- Joins a stepper motor to the drive end of a linear module, in line with its ball screw. Three per robot, so 300 a year.
- Datum: the screw's axis, on the end plate's outer face.
- End plate: a 38 mm bore on the axis, and M5 threads at 27 mm to each side, 13 mm above and below. Its top edge can lie only 21.5 mm above the axis.
- Motor: NEMA 34, 86 mm square, with a 73 mm pilot 2 mm long and holes for M6 on a 69.6 mm square. Up to 4.7 kg and 8.5 N m. One of the three modules stands upright, and there the brake in the motor holds the load.
- The motor's shaft is 32 mm long, and its tip must stand 20 mm inside the end plate's outer face.
- A coupling half, 30 mm in diameter, is already on the shaft when the motor goes in.
- The bench lies 43.5 mm below the axis.

The motor's upper screws lie 34.8 mm above the axis, beyond the end plate's edge, so a separate plate has to carry them. Its thickness follows from the shaft: 32 - 20 = 12 mm. It is 86 mm square like the motor, which leaves 0.5 mm above the bench.

Two diameters do the aligning. A spigot of 37.94 mm, 3 mm long, enters the end plate's bore, and a 73 mm recess, 2.5 mm deep, takes the motor's pilot. Milled in 6061-T6, both can be held concentric.

The M5 heads must vanish under the motor, so they are counterbored into the floor of the pilot recess, 5.5 mm deep, with 4 mm left below. The M6 threads for the motor go right through. A 33 mm throat lets the coupling half pass with 1.5 mm all round, so the motor comes off without opening the module. On the upright module the brake comes off with it, and the ball screw alone doesn't hold the load: the carriage must be propped from below before the motor's screws are loosened.

The model, in FreeCAD:

```python
"""Motor plate."""

import FreeCAD as App
import Part
from FreeCAD import Vector

NEMA_34 = dict(frame=86, bolts=69.6, bolt=6, pilot=73)
CLEARANCE = {5: 5.5}
COUNTERBORE = {5: 9.5}
LEAD_IN = 0.5
CORNER = 2
MOTOR_PLATE, SPIGOT_D, SPIGOT_PLAY, SPIGOT, PLATE_THROAT, PILOT_DEPTH, PLATE_SCREWS = 12, 38, 0.06, 3, 33, 2.5, (54, 26)


def square(a, b):
    return [(i * a / 2, j * b / 2) for i, j in ((-1, -1), (1, -1), (1, 1), (-1, 1))]


def bored(size, top, depth):
    """A bore on the Z axis, down from top, with a lead-in."""
    r = size / 2
    bore = Part.makeCylinder(r, depth - LEAD_IN, Vector(0, 0, top - depth))
    return bore.fuse(Part.makeCone(r, r + LEAD_IN, LEAD_IN, Vector(0, 0, top - LEAD_IN)))


def counterbored(size, x, y, top, depth, sink):
    shank = Part.makeCylinder(CLEARANCE[size] / 2, depth, Vector(x, y, top - depth))
    return shank.fuse(Part.makeCylinder(COUNTERBORE[size] / 2, sink, Vector(x, y, top - sink)))


def make_motor_plate():
    frame = NEMA_34["frame"]
    plate = Part.makeBox(frame, frame, MOTOR_PLATE, Vector(-frame / 2, -frame / 2, 0))
    corners = [e for e in plate.Edges if abs(e.CenterOfMass.z - MOTOR_PLATE / 2) < 0.01]
    plate = plate.makeFillet(CORNER, corners)

    spigot = Part.makeCylinder((SPIGOT_D - SPIGOT_PLAY) / 2, SPIGOT, Vector(0, 0, -SPIGOT))
    spigot = spigot.makeChamfer(LEAD_IN, [e for e in spigot.Edges if e.CenterOfMass.z < -SPIGOT + 0.01])
    plate = plate.fuse(spigot).removeSplitter()

    floor = MOTOR_PLATE - PILOT_DEPTH
    holes = [bored(NEMA_34["pilot"], MOTOR_PLATE, PILOT_DEPTH)]  # NEMA 34
    holes.append(bored(PLATE_THROAT, floor, floor + SPIGOT))
    for x, y in square(NEMA_34["bolts"], NEMA_34["bolts"]):  # NEMA 34
        holes.append(Part.makeCylinder(NEMA_34["bolt"] / 2, MOTOR_PLATE, Vector(x, y, 0)))
    for x, y in square(*PLATE_SCREWS):
        holes.append(counterbored(5, x, y, floor, floor, sink=5.5))
    for hole in holes:
        plate = plate.cut(hole)
    return plate.removeSplitter()


result = make_motor_plate()
Part.show(result)
```
